Design the gear on the input shaft of a robot's shoulder reducer. Lengths run from the shaft's shoulder.

- Shaft: 24 mm, 23 mm long, shoulder 36 mm across. A key 8 mm wide and 19 mm long stands 3.1 mm proud. The end has an M8 thread.
- End washer: 32 × 3 mm, under an M8 cap screw.
- Pinion: module 2, 27 teeth, 20°, at a centre distance of 70 mm. Its teeth lie between 16.5 and 34.5 mm.
- Room: 170 mm across, 38 mm long.
- Load: 20 N m at peak, reversing, up to 2,840 rpm, in oil.
- Tooth play: about 0.08 mm for the pair.
- Number: 400 a year.

The centre distance fixes the teeth: 70 mm at module 2 makes 70 teeth in all, so 43 for the wheel. They are 16 mm wide and lie from 17.5 to 33.5 mm, which leaves the pinion 1 mm over at each side for errors in assembly.

The pinion runs beyond most of the shaft's length. A 44 mm hub therefore reaches from the shoulder out to the teeth. Its bore is 23.5 mm long, half a millimetre more than the shaft, so that the washer clamps the hub and not the shaft's end. A recess, 36 mm across and 10 mm deep, takes the washer and most of the screw head.

The key carries 20 / 0.012 = 1,670 N on 19 × 3.1 mm, or 28 MPa. Above the keyway 6.7 mm of hub remain.

The wheel is 16MnCr5, turned, hobbed and case-hardened, with each tooth 0.04 mm thin for the play.

The model, in FreeCAD:

```python
"""A2 wheel."""

import math
import FreeCAD as App
import Part
from FreeCAD import Vector

Z = Vector(0, 0, 1)
KEY = (8, 3.3)  # DIN 6885: width, depth in the hub
LEAD_IN = 0.5
BACKLASH = 0.02  # in modules, off each gear of a pair; the flanks are honed after hardening

module, teeth, start, width = 2, 43, 17.5, 16
tip_d = module * (teeth + 2)

# steps of (diameter, length), from z = 0
outside = ((44, 17.5), (tip_d, 16))
inside = ((24, 23.5), (36, 10))


def polar(r, angle):
    return Vector(r * math.cos(math.radians(angle)), r * math.sin(math.radians(angle)), 0)


def half_section(points):
    """(radius, z) points as a face to revolve about Z."""
    # on the -x side, so that the seam lies in a tooth gap
    corners = [Vector(-r, 0, z) for r, z in points]
    return Part.Face(Part.makePolygon(corners + corners[:1]))


def stepped(steps, edge, way):
    """The (radius, z) line of turned steps, with every outer corner chamfered; way is 1 outside and -1 in a bore."""
    line, z = [], 0
    for k, (d, length) in enumerate(steps):
        r = d / 2
        if k == 0 or way * (d - steps[k - 1][0]) > 0:
            line += [(r - way * edge, z), (r, z + edge)]
        else:
            line.append((r, z))
        z += length
        if k == len(steps) - 1 or way * (d - steps[k + 1][0]) > 0:
            line += [(r, z - edge), (r - way * edge, z)]
        else:
            line.append((r, z))
    return line


def toothed():
    """The involute outline of a 20 degree spur gear, a tooth on +x."""
    pitch, angle = module * teeth / 2, math.radians(20)
    base, root, tip = pitch * math.cos(angle), pitch - 1.25 * module, pitch + module + 0.05

    def involute(r):
        a = math.acos(base / r)
        return math.tan(a) - a

    def half(r):
        return math.degrees(module * (math.pi / 2 - BACKLASH) / (2 * pitch) + involute(pitch) - involute(r))

    def flank(points):
        curve = Part.BSplineCurve()
        curve.interpolate(points)
        return curve.toShape()

    step, edges = 360 / teeth, []
    radii = [root + (tip - root) * f for f in (0, 0.15, 0.4, 0.7, 1)]
    for k in range(teeth):
        a = k * step
        edges.append(flank([polar(r, a - half(r)) for r in radii]))
        edges.append(Part.Arc(polar(tip, a - half(tip)), polar(tip, a), polar(tip, a + half(tip))).toShape())
        edges.append(flank([polar(r, a + half(r)) for r in reversed(radii)]))
        edges.append(Part.Arc(polar(root, a + half(root)), polar(root, a + step / 2),
                              polar(root, a + step - half(root))).toShape())
    return Part.Face(Part.Wire(edges))


blank = half_section(stepped(outside, LEAD_IN, 1) + stepped(inside, LEAD_IN, -1)[::-1]).revolve(Vector(0, 0, 0), Z, 360)

gear = toothed().extrude(Z * width)
gear.translate(Z * start)
gaps = Part.makeCylinder(tip_d / 2 + 2, width, Z * start).cut(gear)

key_width, key_depth = KEY
keyway = Part.makeBox(inside[0][0] / 2 + key_depth, key_width, sum(length for _, length in inside),
                      Vector(0, -key_width / 2, 0))

result = blank.cut(gaps).cut(keyway)
Part.show(result)
```
